- Carries a SCARA robot's shoulder drive on a pedestal; 600 a year, indoors and dry.
- Datum: shoulder axis at the pedestal's face, x to the back.
- Pedestal: four M12 on a 200 mm square; 8 mm dowels at y ±100.
- Drive flange at 338 high: 124 mm spigot, 4 long, eight M6 at radius 78 (±15°, ±45°, ±135°, ±165°). Its motor hangs down to 204; its plugs reach 60 from the axis.
- Two stop blocks, 40 x 20 with round ends, at x 101.5, y ±62, let in 10 deep, each on two M8 20 apart.
- Cable bracket at 348 high: four M5 at x 156 and 184, y ±21.5; a 29 mm bundle of cables rises at x 169.
- Connector plate 116 x 176 x 3 at the back, centred 168 high, M4 at ±51, ±79; earth bolt M4; a floor plate closes the foot.
- Loads: 580 N m tilting, 395 N m about the axis, about 32 kN on one stop block in a crash.

The shape is a hollow box with many openings, so I sand cast it in A356. It lies on its side, parted at y = 0, and one core leaves through foot, top bore, rear window and cable nose. Foot and top carry 3 mm of stock and are milled.

The column is 232 x 144 mm with 11 mm walls. 580 N m stresses that box by only about 2 MPa, so strength doesn't set the wall. Behind the 3 mm recess for the connector plate, 8 mm remain, two diameters of thread for its M4 screws.

The top bore is 124 mm, so the motor passes with its plugs on, 2 mm clear. The foot is 259 x 244 x 30 mm, and its bolts stand outside the column where a key reaches them.

A crash is the hard case. Each stop block sits in a milled pocket 10 mm deep whose wall takes the push, and a cast pad under it reaches down to 298 mm, which gives the M8 threads their 20 mm.

The model, in build123d:

```python
"""Base."""

from functools import cache
from math import cos, radians, sin, sqrt, tan
from typing import NamedTuple
from build123d import *

UP, DOWN, AHEAD, BACK = (0, 0, 1), (0, 0, -1), (1, 0, 0), (-1, 0, 0)
LOW = (Align.CENTER, Align.CENTER, Align.MIN)
CUT = Mode.SUBTRACT
PITCH, FINE_PITCH = {3: 0.5, 4: 0.7, 5: 0.8, 6: 1, 8: 1.25}, 1
WIDE_FIT = 0.1
LEAD_IN = 0.5
DRAFT = 1
STOCK = 3
CAST_BLEND = 2.5


class Holes(NamedTuple):
    """A pattern of like holes: plain (through), flat (counterbore), sunk, tapped (blind), nut (tapped through) or reamed (blind)."""

    at: list
    way: tuple
    d: float
    depth: float
    kind: str = "plain"
    fine: bool = False

    def pitch(self):
        return FINE_PITCH if self.fine else PITCH.get(self.d, 0)

    def places(self, lift=0):
        out = -Vector(self.way)
        return [Plane(Vector(p) + out * lift, z_dir=out).location for p in self.at]

    def threads(self):
        return [thread(self.d, p, Vector(p) + Vector(self.way) * self.depth, pitch=self.pitch()) for p in self.at]


def holes(spots, z, way, d, depth, kind="plain", fine=False):
    return Holes([(x, y, z) for x, y in spots], way, d, depth, kind, fine)


def holes_in(plane, spots, d, depth, kind="plain"):
    return Holes([tuple(plane.from_local_coords(p)) for p in spots], tuple(-plane.z_dir), d, depth, kind)


def thread(d, start, end, male=False, pitch=None):
    return {"male": male, "d": d, "pitch": pitch or PITCH[d], "from": list(start), "to": list(end)}


def polar(r, angle, x=0):
    return x + r * cos(radians(angle)), r * sin(radians(angle))


def both_sides(*spots):
    return [(x, side * y) for x, y in spots for side in (1, -1)]


def corners(x, y, middle=0):
    return both_sides((middle + x, y), (middle - x, y))


SHOULDER_RANGE = 132
STOP_PIN_L = 52
STOP_OVERRUN = 0.4


class Buffer(NamedTuple):
    """The urethane ring on the arm's stop pin, which meets the stop blocks."""

    bore: float
    d: float
    h: float

    def seat(self):
        return STOP_PIN_L - self.h


SHOULDER_BUFFER = Buffer(24, 32, 12)
SHOULDER_PIN_X = 104
FOOT_FRONT, FOOT_REAR, FOOT_HALF, FOOT_T, FOOT_CORNER = -118, 141, 122, 30, 10
BASE_FRONT, BASE_REAR, BASE_HALF, BASE_TOP = -97, 135, 72, 338
BASE_CHAMFER, BASE_BLEND = 37, 5
BASE_WALL, BASE_ROOF, BASE_BORE, BASE_BORE_DEPTH = 11, 16, 124, 21
NOSE_HALF, NOSE_TOP, NOSE_FRONT = 37, 348, 138
NOSE_OUTLINE = [(125, 266), (160, 266), (196, 326), (196, NOSE_TOP), (125, NOSE_TOP)]
CABLE_WAY, CABLE_WAY_X = 32, 169
NOSE_PASSAGE = [(110, 283), (163, 283), (185, 321), (185, NOSE_TOP), (151, NOSE_TOP), (151, 335), (138, 322), (110, 322)]
FOOT_HOLES = holes(corners(100, 100), 0, UP, 16, FOOT_T)
FOOT_SEATS = holes(corners(100, 100), FOOT_T + 1, DOWN, 25, 2, "flat")
FOOT_DOWELS = holes(both_sides((0, 100)), 0, UP, 8, 12, "reamed")
FLOOR_FRONT = -95
FLOOR_REAR = 132
FLOOR_W = 152
FLOOR_CORNER = 10
FLOOR_RECESS = 5
FLOOR_SPOTS = both_sides((-60, 69), (105, 69))
FLOOR_TAPS = holes(FLOOR_SPOTS, FLOOR_RECESS, UP, 4, 10, "tapped")
FLANGE_SPOTS = both_sides(*[polar(78, angle) for angle in (15, 45, 135, 165)])
STOP_SPAN = 20
STOP_W = 20
STOP_SUNK = 10
STOP_SPOTS, STOP_Y, STOP_Z = [(-STOP_SPAN / 2, 0), (STOP_SPAN / 2, 0)], BASE_HALF - STOP_W / 2, BASE_TOP - STOP_SUNK
STOP_MET = polar(SHOULDER_PIN_X, 180 - SHOULDER_RANGE - STOP_OVERRUN)
STOP_X = round(STOP_MET[0] + sqrt(((SHOULDER_BUFFER.d + STOP_W) / 2) ** 2 - (STOP_MET[1] - STOP_Y) ** 2) + STOP_SPAN / 2, 1)
BASE_STOPS, STOP_PAD = both_sides((STOP_X, STOP_Y)), (80, 50, 298)  # the pad under each block: its front, its inner side and its underside
BRACKET_SPOTS = corners(14, 21.5, CABLE_WAY_X + 1)
BASE_TAPS = holes(FLANGE_SPOTS, BASE_TOP, DOWN, 6, 14, "tapped")
BASE_STOP_TAPS = holes([(x + dx, y) for x, y in BASE_STOPS for dx, _ in STOP_SPOTS], STOP_Z, DOWN, 8, 20, "tapped")
NOSE_TAPS = holes(BRACKET_SPOTS, NOSE_TOP, DOWN, 5, 12, "tapped")
PLATE_FACE = Plane((BASE_REAR, 0, 168), x_dir=(0, 1, 0), z_dir=AHEAD)
PLATE_W, PLATE_H, PLATE_T, PLATE_CORNER = 116, 176, 3, 8
PLATE_WINDOW = (88, 148)
PLATE_SPOTS = corners(51, 79)
PLATE_TAPS = holes_in(PLATE_FACE.offset(-PLATE_T), PLATE_SPOTS, 4, BASE_WALL, "nut")
EARTH_Z = 55
EARTH_BOSS = (18, 2)
EARTH_TAP = Holes([(BASE_REAR, 0, EARTH_Z)], BACK, 4, BASE_WALL + EARTH_BOSS[1], "nut")
EARTH_FACE = Plane((BASE_REAR - EARTH_TAP.depth, 0, EARTH_Z), x_dir=UP, z_dir=BACK)
SUNK_HEAD = 9.1


def outline(points, rounds=None):
    """A sketch through points; rounds gives the radius at some of them, by their number."""
    with BuildSketch() as sketch:
        with BuildLine():
            Polyline(*points, close=True)
        make_face()
        for k, radius in (rounds or {}).items():
            fillet(sketch.vertices().sort_by_distance((*points[k], 0))[0], radius)
    face = sketch.face()
    return Sketch([face if face.normal_at().Z > 0 else -face])


def oblong(x0, x1, width, corner):
    return outline([(x0, -width / 2), (x1, -width / 2), (x1, width / 2), (x0, width / 2)], dict.fromkeys(range(4), corner))


def turned(section, at=(0, 0), mode=Mode.ADD):
    revolve(Pos(*at) * (Plane.XZ * outline(section)), Axis((*at, 0), UP), mode=mode)


def disc(d, z0, z1, at=((0, 0),), mode=Mode.ADD):
    with Locations(*[(x, y, z0) for x, y in at]):
        Cylinder(d / 2, z1 - z0, align=LOW, mode=mode)


def block(x0, x1, width, z0, z1, y=0, mode=Mode.ADD):
    with Locations(((x0 + x1) / 2, y, z0)):
        Box(x1 - x0, width, z1 - z0, align=LOW, mode=mode)


def raised(sketch, z0, z1, taper=0, mode=Mode.ADD):
    """Extrudes a sketch that lies at z0 toward z1; it narrows by taper on the way."""
    face = (Pos(0, 0, z0) * sketch).face()
    extrude(face if z1 > z0 else -face, abs(z1 - z0), taper=taper, mode=mode)


def across(sketch, half, taper=0, mode=Mode.ADD):
    """Extrudes a side view to both sides of y = 0."""
    extrude(Plane.XZ * sketch, half, both=True, taper=taper, mode=mode)


def seat(d, mouth, floor, x=0, y=0):
    """A round register with a lead-in."""
    way = 1 if floor > mouth else -1
    turned([(0, mouth), (d / 2 + LEAD_IN, mouth), (d / 2, mouth + way * LEAD_IN), (d / 2, floor), (0, floor)], (x, y), CUT)


def drilled_depth(pattern):
    return pattern.depth + {"tapped": 3 * pattern.pitch(), "reamed": 1}[pattern.kind]


def core_d(pattern):
    return pattern.d - {"tapped": pattern.pitch(), "nut": pattern.pitch(), "reamed": 0.2, "dowel": 0.2}.get(pattern.kind, 0)


def hole_shape(pattern):
    r, depth = pattern.d / 2, pattern.depth
    section = [(0, 0), (r, 0), (r, -depth), (0, -depth)]
    if pattern.kind in ("tapped", "reamed"):
        core, bottom = core_d(pattern) / 2, drilled_depth(pattern)
        section[3:] = [(core, -depth), (core, -bottom), (0, -bottom - core / tan(radians(59)))]
    if pattern.kind == "sunk":
        section[1:2] = [(SUNK_HEAD / 2, 0), (r, r - SUNK_HEAD / 2)]
    with BuildPart() as hole:
        turned(section)
    return hole.part


def drill(*patterns):
    for pattern in patterns:
        shape = hole_shape(pattern)
        with Locations(*pattern.places()):
            add(shape, mode=CUT)


def creases(part, convex):
    """The sharp outside or inside edges."""
    found = []
    for edge in part.edges():
        faces, middle = [face for face in part.faces() if edge in face.edges()], edge @ 0.5
        a, b = faces[0].normal_at(middle), faces[-1].normal_at(middle)
        if a.get_angle(b) > 15 and part.is_inside(middle + (a - b).normalized() * 0.3) != convex:
            found.append(edge)
    return found


def column_plan(inset=0):
    lean, front, half, rear = tan(radians(DRAFT)), BASE_FRONT + inset, BASE_HALF - inset, BASE_REAR - inset
    cheek = BASE_CHAMFER - 0.6 * inset
    side = [(rear, 0), (rear - half * lean, half), (front + cheek, half), (front + (half - cheek) * lean, half - cheek), (front, 0)]
    return outline(side + [(x, -y) for x, y in side[3:0:-1]], dict.fromkeys((1, 2, 3, 5, 6, 7), 6))


def ridged(half, bottom, top):
    """An end view whose top and bottom fall away from y = 0 by the draft; their heights hold at the sides."""
    rise = half * tan(radians(DRAFT))
    return Plane.YZ * outline([(half, bottom), (half, top), (0, top + rise), (-half, top), (-half, bottom), (0, bottom - rise)])


def base_outside():
    """The casting's skin, parted at y = 0; stock lies under the foot and on both tops."""
    lean = FOOT_HALF * tan(radians(DRAFT))
    with BuildPart() as skin:
        side = [(FOOT_REAR, 0), (FOOT_REAR - lean, FOOT_HALF), (FOOT_FRONT + lean, FOOT_HALF), (FOOT_FRONT, 0)]
        raised(outline(side + [(x, -y) for x, y in side[2:0:-1]], dict.fromkeys((1, 2, 4, 5), FOOT_CORNER)), -2 * STOCK, 2 * FOOT_T)
        extrude(ridged(FOOT_HALF + 1, -STOCK, FOOT_T), 150, both=True, mode=Mode.INTERSECT)
        with BuildPart():
            raised(column_plan(), 0, NOSE_TOP)
            extrude(ridged(BASE_HALF + 1, STOCK, BASE_TOP + STOCK), 150, both=True, mode=Mode.INTERSECT)
        fillet(creases(skin.part, False), BASE_BLEND)
        across(outline([(x, z + STOCK * (z == NOSE_TOP)) for x, z in NOSE_OUTLINE], {1: 10, 2: 20}), NOSE_HALF, DRAFT)
        fillet([edge for edge in creases(skin.part, False) if edge.center().X > BASE_REAR - 2 and edge.center().Z < BASE_TOP], CAST_BLEND)
    return skin.part


def stop_pad(side):
    front, inner, under = STOP_PAD
    with BuildPart() as pad:
        block(front, BASE_REAR, BASE_HALF - inner, under, BASE_TOP, side * (BASE_HALF + inner) / 2)
        fillet(pad.edges(), 3)
    return pad.part


def stop_pocket(side):
    """It is open to the base's side."""
    half = (STOP_SPAN + STOP_W + WIDE_FIT) / 2
    return Pos(0, side * (STOP_Y + STOP_W / 2)) * oblong(STOP_X - half, STOP_X + half, 2 * STOP_W + WIDE_FIT, STOP_W / 2)


def base_core(prints=2 * STOCK):
    """The room in the base, open below, above, at the connector plate's recess and through the nose."""
    with BuildPart() as room:
        raised(column_plan(BASE_WALL), -prints, BASE_TOP - BASE_ROOF)
        for side in (1, -1):
            add(stop_pad(side), mode=CUT)
        fillet([edge for edge in creases(room.part, True) if edge.center().Z > 0], CAST_BLEND)
        disc(BASE_BORE - 2 * STOCK, BASE_TOP - BASE_ROOF, BASE_TOP + prints)
        extrude(PLATE_FACE.offset(-BASE_WALL - 4) * oblong(-PLATE_WINDOW[0] / 2, PLATE_WINDOW[0] / 2, PLATE_WINDOW[1], 6), BASE_WALL + 4)
        extrude(PLATE_FACE.offset(-PLATE_T) * oblong(-PLATE_W / 2 - 1, PLATE_W / 2 + 1, PLATE_H + 2, PLATE_CORNER + 1), PLATE_T + prints / 2)
        extrude(EARTH_FACE * round_plan(EARTH_BOSS[0]), -EARTH_TAP.depth, mode=CUT)
        with BuildPart() as passage:
            across(outline([(x, z + prints * (z == NOSE_TOP)) for x, z in NOSE_PASSAGE], {1: 8, 2: 8, 5: 8, 6: 8}), CABLE_WAY / 2)
            fillet([edge for edge in passage.edges() if edge.bounding_box().size.Y < 0.01], 2)
    return room.part


def floor_outline(grow=0):
    return oblong(FLOOR_FRONT - grow, FLOOR_REAR + grow, FLOOR_W + 2 * grow, FLOOR_CORNER + grow)


@cache
def make_base():
    with BuildPart() as base:
        add(base_outside())
        add(base_core(), mode=CUT)
        block(-200, 200, 300, 0, NOSE_TOP, mode=Mode.INTERSECT)
        block(FOOT_FRONT, NOSE_FRONT, 300, BASE_TOP, NOSE_TOP, mode=CUT)
        seat(BASE_BORE, BASE_TOP, BASE_TOP - BASE_BORE_DEPTH)
        raised(floor_outline(1), 0, FLOOR_RECESS, mode=CUT)
        for side in (1, -1):
            raised(stop_pocket(side), STOP_Z, BASE_TOP, mode=CUT)
        drill(FOOT_HOLES, FOOT_SEATS, FOOT_DOWELS, FLOOR_TAPS, BASE_TAPS, BASE_STOP_TAPS, NOSE_TAPS, PLATE_TAPS, EARTH_TAP)
    return base.part


def round_plan(d, x=0):
    with BuildSketch() as sketch:
        with Locations((x, 0)):
            Circle(d / 2)
    return sketch.sketch


result = make_base()
```
